- Holds the two sprung handles of a cuticle nipper shut between uses.
- Datum: its hinge pin's axis; y toward the other handle, −x toward the tool's joint; mm.
- Hinge: 1 mm pin across a 1.3 wide slit.
- Catch: 1 mm pin at (−0.2, 20.8) in a 2.5 wide slit, pulled toward +y with 2.5 N. A squeeze moves it toward −y, 0.66 per 10 N.
- A knock must not free it. A squeeze under 15 N and a finger must, swinging it 35° toward −x.
- A bridge in the hinge slit can stop it both ways: flat top rising 37° toward +x through (1, 2.35), front face radius 4 about (−3, 1.7), underside radius 4 about (2.8, −2.3).
- A spring wire in the slit presses toward the hinge from about (−1.5, −1.4). It should hold the latch at the end of its swing.
- If upright when the jaws close, it must give way.
- Steam at 134 °C; 20,000 a year.

At 2.5 N strength hardly matters, so the outline does the work: a flat bar just over 5 mm wide, blanked from 1.2 mm stainless 304 to swing freely in the 1.3 mm slit. The 1.1 mm hinge hole is narrower than the sheet is thick, so it is drilled.

The hook's seat lies square to the line through both pins, and the pull can't turn it. After rounding, a barb hangs about 0.5 mm below the seat. A squeeze of roughly 8 N clears it, and 2 mm of throat under the pin leaves room for a harder one. The sloping top of the hook lets the catch pin push the latch aside as the jaws close.

Round the hinge, three projections do the work. A toe rides over the spring wire's dead centre early in the swing. A shoulder rests on the bridge when locked, and a tail meets it from below at 35°.

CAD program (CadQuery, mm):

```python
"""Latch."""

import math

import cadquery as cq


def polar(length, angle):
    return cq.Vector(length * math.cos(math.radians(angle)), length * math.sin(math.radians(angle)))


def flip(point):
    return cq.Vector(point.x, -point.y)


CREST = cq.Vector(59.5, 15.6)
BOW_REAR = 36
REAR_CENTRE = CREST - cq.Vector(0, BOW_REAR)
BOSS = 2.2
BOSS_START = 28
THROAT, THROAT_SWEEP = 1.5, 68  # the fillet before the round boss that carries the catch pin on the other handle
LATCH = 1.2
LATCH_CORNER = 0.6
HINGE_ANGLE, HINGE_DEPTH = 32, 0.75  # degrees past the crest of the handle's inner curve; depth behind that curve
HINGE = flip(REAR_CENTRE + polar(BOW_REAR + HINGE_DEPTH, 90 - HINGE_ANGLE))
BOSS_CENTRE = REAR_CENTRE + polar(BOW_REAR - THROAT, 90 - BOSS_START) + polar(THROAT + BOSS, 90 - BOSS_START - THROAT_SWEEP)
CATCH = BOSS_CENTRE + cq.Vector(-0.6, 0.4)
PIN = 1
LATCH_HOLE = 1.1
LATCH_FRONT = [(-4, 21.2, 1), (-0.3, 12, 27), (-1.7, 1.9, 2)]
LATCH_TOE = [(-1.4, 0.1, 2), (-1.85, -1.4, LATCH_CORNER)]  # passes the spring's dead centre at 2 degrees of the swing
LATCH_TAIL = [(0.3, -1.5, 2), (2.3, -0.75, LATCH_CORNER), (2.3, 0.35, LATCH_CORNER)]  # meets the bridge when parked, and stands 0.4 out of the slit when locked
LATCH_SHOULDER = [(1.05, 0.45, LATCH_CORNER), (0.65, 2.12, LATCH_CORNER)]  # lies on the bridge when locked
LATCH_BACK = [(3.8, 4.5, 1), (4.7, 11, 30)]
HOOK_THROAT = [(3.1, -2.5, 1), (-0.85, -2.5, 0.8), (-0.85, PIN / 2, LATCH_CORNER)]  # 2 of room for squeezed handles
HOOK_BARB = [(0.45, PIN / 2, LATCH_CORNER), (1.25, -0.35, LATCH_CORNER), (2.2, 0.75, LATCH_CORNER)]  # hangs 0.5 behind the pin
HOOK_RAMP = [(-1.2, 2.9, 0.8)]  # the pin pushes the latch aside on it when the jaws close


def latch_outline():
    """The hook's seat lies square to the line through both pins, so their pull can't swing it."""
    pin = CATCH - HINGE
    hook = [(pin.x + x, pin.y + y, radius) for x, y, radius in HOOK_THROAT + HOOK_BARB + HOOK_RAMP]
    return LATCH_FRONT + LATCH_TOE + LATCH_TAIL + LATCH_SHOULDER + LATCH_BACK + hook


corners = latch_outline()
outline = cq.Sketch().polygon([(x, y) for x, y, _ in corners + corners[:1]])
for x, y, radius in corners:
    outline = outline.reset().vertices(cq.selectors.NearestToPointSelector((x, y, 0))).fillet(radius)
outline.reset()

latch = (
    cq.Workplane("XY")
    .placeSketch(outline)
    .extrude(LATCH / 2, both=True)
    .faces(">Z")
    .workplane(origin=(0, 0, 0))
    .hole(LATCH_HOLE)
)

result = latch
```
